- Some users lay a vacuum hose, up to 22 mm outside, along the lower arm of their palletizing robot. This part keeps it on the arm's face midway between two clamps.
- Arm: a flat face about 92 mm wide, with long edges rounded to 9 mm. The guide sits on its middle line.
- Fixing: two M3 threads across the arm, 18 mm either side of that line, in a wall 7 mm thick.
- Along the arm there are 111 mm between the two clamp pads. Outward, nothing limits it.
- Load: the hose's tug and an occasional knock by hand.
- Indoors, dusty, visible; no sharp edge may touch the hose.
- 300 a year.

A hood with a tunnel does the job. Moulding it in ABS gives the rounded shell and both screw posts in one piece with a wall of 3 mm, which grows to about 4 mm on the slopes.

The hood is 102 mm square at its shoulder and 59 mm high, and it narrows to 64 × 58 mm at the top so that things slide off it. Both ends are open over a width of 56 mm and up to 53 mm high. These openings run down to the lower edge, so the mould opens straight, without slides. The sides have 1° of draft, the ends 3°.

Two hollow posts of 10 mm stand on the arm and carry the clamping force, so the screws do not bend the roof. They leave 26 mm between them for the 22 mm hose. The screw heads are sunk by 5 mm. On the two sides along the arm a skirt reaches 8 mm down past the arm's rounded edges and hides the gap.

The rims of both openings are rounded to about 1 mm, inside and out. Left square, they would rub a hose that is pulled through, and at the top, where the ends slope, their outer edge would come to 51°. The halves of the mould meet on this outer round, so any flash there must be trimmed off before the guide is fitted.

The model, in CadQuery:

```python
"""Cable guide. It bears on the arm's face at z = 0, with y along the arm and x = 0 on the arm's middle line.

ARM_NEAR, ARM_MIDDLE, GUIDE_Y and GUIDE_Z are places in the arm's own frame.
"""

import math
import cadquery as cq

DRAFT = 1.1  # degrees, where no other draft is given
M3_CLEARANCE = 3.4
ARM_NEAR = -183
ARM_MIDDLE = -40
GUIDE_Z, GUIDE_SIZE, GUIDE_TOP, GUIDE_Y, GUIDE_WALL = 290, (102, 102), (64, 58), (-175, -215, -242), 3
GUIDE_NOTCH, GUIDE_SCREW_PITCH, GUIDE_SCREW_SINK = 56, 36, 5
GUIDE_RIM = 1  # radius on the rims of both openings, where the hose may rub

GUIDE_SCREWS = [(ARM_MIDDLE + side * GUIDE_SCREW_PITCH / 2, GUIDE_Z) for side in (1, -1)]
GUIDE_SKIRT, GUIDE_SHOULDER, GUIDE_HEIGHT = (ARM_NEAR - y for y in GUIDE_Y)
GUIDE_POSTS = [(x - ARM_MIDDLE, 0) for x, _ in GUIDE_SCREWS]


def bosses(r, start, end, widest, draft=DRAFT):
    """A round boss at each post, drafted; r holds at the height where it is widest."""
    r_start, r_end = (r - math.tan(math.radians(draft)) * abs(h - widest) for h in (start, end))
    cone = cq.Solid.makeCone(r_start, r_end, end - start, cq.Vector(0, 0, start))
    return cq.Workplane("XY").pushPoints(GUIDE_POSTS).eachpoint(lambda at: cone.moved(at), True)


def guide_hood(wall=0, bottom=GUIDE_SKIRT):
    """The outer shape, with 1 degree of draft on its sides and 3 on its ends; with wall, the room inside it."""
    skirt = [size + 2 * math.tan(math.radians(draft)) * (GUIDE_SHOULDER - bottom) for size, draft in zip(GUIDE_SIZE, (1, 3))]
    levels = ((skirt, 10, bottom), (GUIDE_SIZE, 10, GUIDE_SHOULDER - wall / 2), (GUIDE_TOP, 12, GUIDE_HEIGHT - wall))
    sections = [
        cq.Sketch()
        .rect(width - 2 * wall, length - 2 * wall)
        .vertices()
        .fillet(r - wall)
        .moved(cq.Location(cq.Vector(0, 0, h)))
        for (width, length), r, h in levels
    ]
    hood = cq.Workplane("XY").placeSketch(*sections).loft(ruled=True)
    return hood.faces(">Z").edges().fillet(1 if wall else 1 + GUIDE_WALL)


def guide_side(wall, margin):
    """A plain block with the side view of the hood; with wall, that of the room inside it."""
    top, shoulder, bottom = GUIDE_TOP[1] / 2 - wall, GUIDE_SIZE[1] / 2 - wall, GUIDE_SKIRT - 5 - wall
    foot = shoulder + math.tan(math.radians(3)) * (GUIDE_SHOULDER - bottom)
    side = [(foot, bottom), (shoulder, GUIDE_SHOULDER - wall / 2), (top, GUIDE_HEIGHT - wall)]
    return (
        cq.Workplane("YZ")
        .polyline(side + [(-u, v) for u, v in reversed(side)])
        .close()
        .offset2D(margin, "intersection")
        .extrude(GUIDE_NOTCH + wall, both=True)
    )


half, crown = GUIDE_NOTCH / 2, GUIDE_HEIGHT - 2 * GUIDE_WALL
notch = cq.Workplane("XZ").polyline([(-half - 2, -30), (half + 2, -30), (half, crown), (-half, crown)]).close()
opening = notch.extrude(GUIDE_SIZE[1], both=True).edges("|Y and >Z").fillet(20)
wide_opening = (
    cq.Workplane("XZ")
    .polyline([(-half - 2, -30), (half + 2, -30), (half, crown), (-half, crown)])
    .close()
    .offset2D(2.5, "intersection")
    .extrude(GUIDE_SIZE[1], both=True)
    .edges("|Y and >Z")
    .fillet(22.5)
)

# The rims are rounded on a plain copy of the end walls, 0.05 thicker on each side. What the copy leaves free is then cut out of the hood
walls = (
    guide_side(0, 0.05)
    .cut(guide_side(GUIDE_WALL, -0.05))
    .cut(opening)
    .edges("not |Y")
    .edges(cq.selectors.BoxSelector((-half - 3, -GUIDE_SIZE[1], -20), (half + 3, GUIDE_SIZE[1], crown + 1)))
    .fillet(GUIDE_RIM)
)

# room for the arm between the skirts
arm_half = GUIDE_SIZE[0] / 2 - GUIDE_WALL + 1
arm_foot = arm_half - math.tan(math.radians(DRAFT)) * (GUIDE_SKIRT - 1)
arm_room = (
    cq.Workplane("XZ")
    .polyline([(-arm_foot, GUIDE_SKIRT - 1), (arm_foot, GUIDE_SKIRT - 1), (arm_half, 0), (-arm_half, 0)])
    .close()
    .extrude(GUIDE_SIZE[1], both=True)
)

guide = (
    guide_hood()
    .cut(guide_hood(GUIDE_WALL, GUIDE_SKIRT - 1))
    .cut(arm_room)
    .cut(wide_opening.cut(walls))  # both openings with their rounded rims
    .union(bosses(5, 0, GUIDE_HEIGHT - 1, GUIDE_HEIGHT - 1, draft=0.6))
    .cut(bosses(2.6, 0, GUIDE_HEIGHT - GUIDE_SCREW_SINK - GUIDE_WALL, 0, draft=0.6))
    .cut(bosses(3.2, GUIDE_HEIGHT - GUIDE_SCREW_SINK, GUIDE_HEIGHT + 1, GUIDE_HEIGHT + 1))
    .cut(cq.Workplane("XY").pushPoints(GUIDE_POSTS).circle(M3_CLEARANCE / 2).extrude(GUIDE_HEIGHT))
)

result = guide
```
